A cover closes the machine room at the back of an incubator, 480 mm behind its front, lying on flanges of the side panels, base and top within x ±240 mm of the centreline and z 25 to 585 mm above the bench. Service staff take it off alone: M4 screws with 8 mm heads stay in the cabinet at x ±203, z 51, and four more at x ±224, z 483 and 549 also hold wall brackets on its outside. It must let out the power supply's 176/0.85 - 176 = 31 W and the heat of a cooler at x -55, z 330, keep fingers out, and give a hand access to a 38 mm stopper at x -136, z 487, behind a small separate lid with screws at x -140, z 406 and 560; the room may have 80 % humidity, and 3,000 are made yearly.

Heat has to leave through this cover, and 337 equal round holes suit a turret punch. The sheet is 1 mm galvanised DX51D, whose zinc protects it without paint. It stays flat, because the cabinet's flanges back its edges.

The vents are 4.5 mm holes, too small for a finger. There are 228 low down, centred at z 59, and 109 at z 365, just above the cooler, so warm air rises out and draws cool air in below. Rows are staggered, with 3.3 mm of metal between neighbouring holes, over three sheet thicknesses.

Two keyholes at the foot pass the 8 mm screw heads through 10 mm holes. The cover then drops 9 mm and hangs there while one person fits the upper screws.

The 90 x 130 mm opening leaves at least 22 mm round the stopper for fingers. Clinch nuts above and below it take the lid's screws. Exposed edges are broken 0.3 mm.

CAD program (FreeCAD, mm):

```python
"""Rear cover."""

import math

import FreeCAD as App
import Part
from FreeCAD import Vector

SHEET = 1
HALF, DEPTH, BOTTOM, TOP = 240, 481, 25, 585
INSIDE = HALF - SHEET
EDGE_BREAK = 0.3  # on the cut edges of the outer panels
CLEAR = 4.8
CLINCH = 5.4
VENT_D, VENT_PITCH, VENT_ROWS = 4.5, 11, 4
VENTS = [(0, 59, 33), (-112, 365, 16)]  # x, z, columns
PORT_COVER_X, PORT_COVER_Z = -140, 483
KEYHOLE_X, KEYHOLE_Z, KEYHOLE_DROP = 203, 51, 9
BRACKET_X = 224
BRACKET_Z = 516
BRACKET_PITCH = 66


def pairs(middles, pitch):
    return [middle + side * pitch / 2 for middle in middles for side in (-1, 1)]


SIDES = (-1, 1)
BRACKET_SCREWS = [(s * BRACKET_X, z) for s in SIDES for z in pairs([BRACKET_Z], BRACKET_PITCH)]
PORT_COVER_SCREWS = [(PORT_COVER_X, z) for z in pairs([PORT_COVER_Z], 154)]


def plate(x, z, width, height, y, thickness):
    """A plate parallel to the back, centred on x and z."""
    return Part.makeBox(width, thickness, height, Vector(x - width / 2, y, z - height / 2))


def holes(places, d, reach=4):
    return [Part.makeCylinder(d / 2, 2 * reach, Vector(x, DEPTH - reach, z), Vector(0, 1, 0)) for x, z in places]


def break_edges(sheet, t, size):
    """Chamfers the outline and the openings of a sheet, on both sides; the holes for screws and clinch nuts stay square."""
    rims = [e for e in sheet.Edges if abs(e.Length - t) > 0.01 and len(e.Vertexes) == 2]
    return sheet.makeChamfer(size, rims)


def grid(pitch, columns, rows):
    return [
        ((i - (columns - 1) / 2) * pitch, (j - (rows - 1) / 2) * pitch)
        for i in range(columns)
        for j in range(rows)
    ]


def staggered(pitch, columns, rows):
    """A grid of places, and a second one between them."""
    return grid(pitch, columns, rows) + grid(pitch, columns - 1, rows - 1)


def keyhole(x, z, d, neck, drop, reach=4):
    r, w = d / 2, neck / 2
    y = DEPTH - reach
    low = z - drop + math.sqrt(r**2 - w**2)  # where the neck meets the round hole
    left, right = Vector(x - w, y, low), Vector(x + w, y, low)
    top_left, top_right = Vector(x - w, y, z), Vector(x + w, y, z)
    outline = Part.Wire([
        Part.Arc(left, Vector(x, y, z - drop - r), right).toShape(),
        Part.LineSegment(right, top_right).toShape(),
        Part.Arc(top_right, Vector(x, y, z + w), top_left).toShape(),
        Part.LineSegment(top_left, left).toShape(),
    ])
    return Part.Face(outline).extrude(Vector(0, 2 * reach, 0))


COVER_SIZE, COVER_MID = (2 * INSIDE - 2, TOP - BOTTOM - 2), (BOTTOM + TOP) / 2
COVER_OPENING, KEYHOLE_D = (90, 130), 10

cover = plate(0, COVER_MID, *COVER_SIZE, DEPTH - SHEET, SHEET)
cuts = [plate(PORT_COVER_X, PORT_COVER_Z, *COVER_OPENING, DEPTH - 2 * SHEET, 3 * SHEET)]
cuts += [keyhole(s * KEYHOLE_X, KEYHOLE_Z, KEYHOLE_D, CLEAR, KEYHOLE_DROP) for s in SIDES]
cuts += holes(BRACKET_SCREWS, CLEAR)
cuts += holes(PORT_COVER_SCREWS, CLINCH)
for x, z, columns in VENTS:
    cuts += holes([(x + dx, z + dz) for dx, dz in staggered(VENT_PITCH, columns, VENT_ROWS)], VENT_D)
cover = cover.cut(cuts)
cover = break_edges(cover, SHEET, EDGE_BREAK)

circles = [e for e in cover.Edges if type(e.Curve) is Part.Circle and abs(e.CenterOfMass.y - DEPTH) < 0.01]
cover = cover.makeChamfer(EDGE_BREAK, [e for e in circles if abs(2 * e.Curve.Radius - VENT_D) < 0.01])

result = cover
Part.show(result)
```
